Exchange tools slide over the outer side of a robot gripper's fingers, and a replaceable plate there gives them something to run on. It lies on a flat 24 mm wide and about 46 mm long. Measured from the plate's centre, the finger has four M2 threads, 5 mm deep, at ±10 mm lengthwise and ±7 mm across. Nothing may overhang the finger's edges, where it could catch on wires. The forces are only those of a tool being pushed on by the arm, outdoors in wet and dust. 120 plates are needed each year.

This plate is meant to be scratched and replaced, so it should be cheap and flat. I laser-cut it from 1.5 mm 5052 sheet, which resists weather, countersink its four holes and anodise it black. No bending or other machining follows.

It measures 28 × 21 mm. On the 24 mm wide finger this leaves 1.5 mm free on each side, so no edge stands out to catch a wire. The corners have a 2 mm radius for the same reason.

Four 2.4 mm holes match the finger's threads. They are countersunk at 90° to 4.4 mm for M2 flat heads, which are 1.2 mm high, so the 1.5 mm sheet hides them. Sheet of 1 mm cannot hide a screw head: M2 cap heads would stand 2 mm above it, and a tool with a flat inner face would strike them or ride on them, and not run on the plate. The flat heads also make the finger slimmer, with 1.5 mm on its back instead of 3 mm over cap heads. Countersinking costs one machining step, and leaves 1.3 mm of metal between countersink and edge. Screws 5 mm long reach 3.5 mm into the finger.

The model, in FreeCAD:

```python
"""Finger plate."""

import FreeCAD as App
import Part
from FreeCAD import Vector

CLEARANCE = {2: 2.4, 3: 3.4, 4: 4.5, 5: 5.5, 6: 6.6, 8: 9, 16: 17}


def corners(half_x, half_y, at=(0, 0)):
    return [(at[0] + i * half_x, at[1] + j * half_y) for i in (-1, 1) for j in (-1, 1)]


FINGER_PLATE_SCREWS = corners(10, 7)
FINGER_PLATE_T, SINK_D = 1.5, 4.4  # hides M2 flat heads, which are 1.2 high


def drilled(shape, d, points, z0, z1):
    return shape.cut([Part.makeCylinder(d / 2, z1 - z0, Vector(x, y, z0)) for x, y in points])


def make_finger_plate():
    """Exchange tools slide on over this."""
    plate = Part.makeBox(28, 21, FINGER_PLATE_T, Vector(-14, -10.5, 0))
    plate = plate.makeFillet(2, [e for e in plate.Edges if e.BoundBox.ZLength > FINGER_PLATE_T / 2])
    plate = drilled(plate, CLEARANCE[2], FINGER_PLATE_SCREWS, 0, FINGER_PLATE_T)
    rims = [
        e for e in plate.Edges
        if isinstance(e.Curve, Part.Circle)
        and abs(e.Curve.Radius - CLEARANCE[2] / 2) < 1e-6
        and abs(e.CenterOfMass.z - FINGER_PLATE_T) < 1e-6
    ]
    return plate.makeChamfer((SINK_D - CLEARANCE[2]) / 2, rims)  # 90 degree countersinks


result = make_finger_plate()
Part.show(result)
```
